This is the floor of the 10 kV switch room in a transportable substation, over a vented cable space. Zero is the middle of its front edge; x runs right and y to the rear, looking rearward.

- The room is 2500 mm wide and 1585 mm deep.
- Steel bearers carry the floor: ledges 25 mm wide at the front and 50 mm at the sides and rear, and a 50 mm beam centred on y = 785.
- A switch cubicle of an estimated 300 kg, 1000 x 910 mm, stands against the front edge, centred on x = 35. An operator adds 1 kN.
- A cable gland with an 80 mm body sits at x = 35, y = 244.5.
- A door's lock rod, 20 mm wide and 4 mm deep, drops through at x = -47, y = 1563, and on through a 25 mm hole in the rear ledge.
- Two door hooks of 8 mm wire turn and park in the floor at x = ±826 and ±446, y = 1510.
- We need 120 a year.

The bearers divide the room into clear spans of only 735 and 725 mm, so a flat 3 mm sheet of S235 serves without ribs or folded edges. It is laser-cut in one piece, 2500 x 1585 mm, and welded to the bearers at its sides and rear. A flat sheet also lets the cubicle stand and be welded anywhere on it.

All openings are cut in the same pass:

- An 80 mm hole takes the gland's body, which is welded in and seals round the cable. The rod's slot and the hooks' holes stay open to the cable space.
- The lock rod has a slot of 26 x 8 mm, with 3 mm to spare at each end and 2 mm at each side, because the door hangs on hinges and never shuts in quite the same place.
- Four 8.6 mm holes take the 8 mm hooks, loose enough to lift and turn by hand. They lie 75 mm from the rear edge, clear of the 50 mm ledge, so a hook's leg can reach below the sheet.

The model, in CadQuery:

```python
"""HV floor."""

from math import sqrt
import cadquery as cq

MODULE_W, MODULE_L = 2500, 4500
HALF_W = MODULE_W / 2
FLOOR_T, SKIN_T, PARTITION_T = 3, 2, 1.5
TUBE = 40
STUD_X = HALF_W - SKIN_T - TUBE / 2
POST_W = 145
BAY_Y, SIDE_DOORWAY = 1920, 1910
BAY_FRONT, BAY_REAR = BAY_Y - SIDE_DOORWAY / 2, BAY_Y + SIDE_DOORWAY / 2
HV_WALL_Y = BAY_REAR + TUBE
FLOOR_SEAMS = (BAY_FRONT - TUBE, BAY_REAR + TUBE)  # each on the middle of a cross member
END_DOORWAY = MODULE_W - 2 * POST_W
SEAL_D = 80
HINGE_OUT = 12
LOCK_X = 65
CAM_PIN = 18
ROD_Y = HALF_W - STUD_X
FOOT_ROD_X = LOCK_X - CAM_PIN
ROD_SLOT = (26, 8)
STAY_HOLE = 8.6
STAY_L = 380
STAY_Y = 75
STAY_EYE = (200, 18)
STAY_OUT = STAY_Y + HINGE_OUT + STAY_EYE[0]
STAY_BACK = sqrt(STAY_L ** 2 - STAY_OUT ** 2)
STAY_X = HINGE_OUT + STAY_EYE[1] + STAY_BACK
PANEL_W = 750
FEEDER_X = -825
INCOMER_X = FEEDER_X + PANEL_W
COLUMN_X = 110
TRANSFORMER_X = INCOMER_X + COLUMN_X
CUBICLE_D = 910
BACK_T = 3
CUBICLE_Y = HV_WALL_Y + PARTITION_T + CUBICLE_D
INSULATOR_H = 130
BACK_Y = CUBICLE_D - BACK_T
FRAME_T = 10
FRAME_Y = BACK_Y - FRAME_T
LIVE_Y = FRAME_Y - INSULATOR_H
HV_ENTRY = (TRANSFORMER_X, CUBICLE_Y - LIVE_Y + 100)


def sill_holes(plane, width):
    """For a doorway's lock rod and its two stays; y is 0 on the wall's face."""
    stays = [(s * (width / 2 - x), STAY_Y) for s in (-1, 1) for x in (STAY_X, STAY_X + STAY_L)]
    return (
        cq.Workplane(plane)
        .moveTo(FOOT_ROD_X, ROD_Y)
        .rect(*ROD_SLOT)
        .pushPoints(stays)
        .circle(STAY_HOLE / 2)
        .extrude(FLOOR_T)
    )


floor_l = MODULE_L - FLOOR_SEAMS[1]
end_wall = cq.Plane(origin=(0, floor_l, 0), xDir=(-1, 0, 0), normal=(0, 0, 1))

result = (
    cq.Workplane("XY")
    .box(MODULE_W, floor_l, FLOOR_T, centered=(True, False, False))
    .pushPoints([(HV_ENTRY[0], HV_ENTRY[1] - FLOOR_SEAMS[1])])
    .circle(SEAL_D / 2)
    .cutBlind(FLOOR_T)
    .cut(sill_holes(end_wall, END_DOORWAY))
)
```
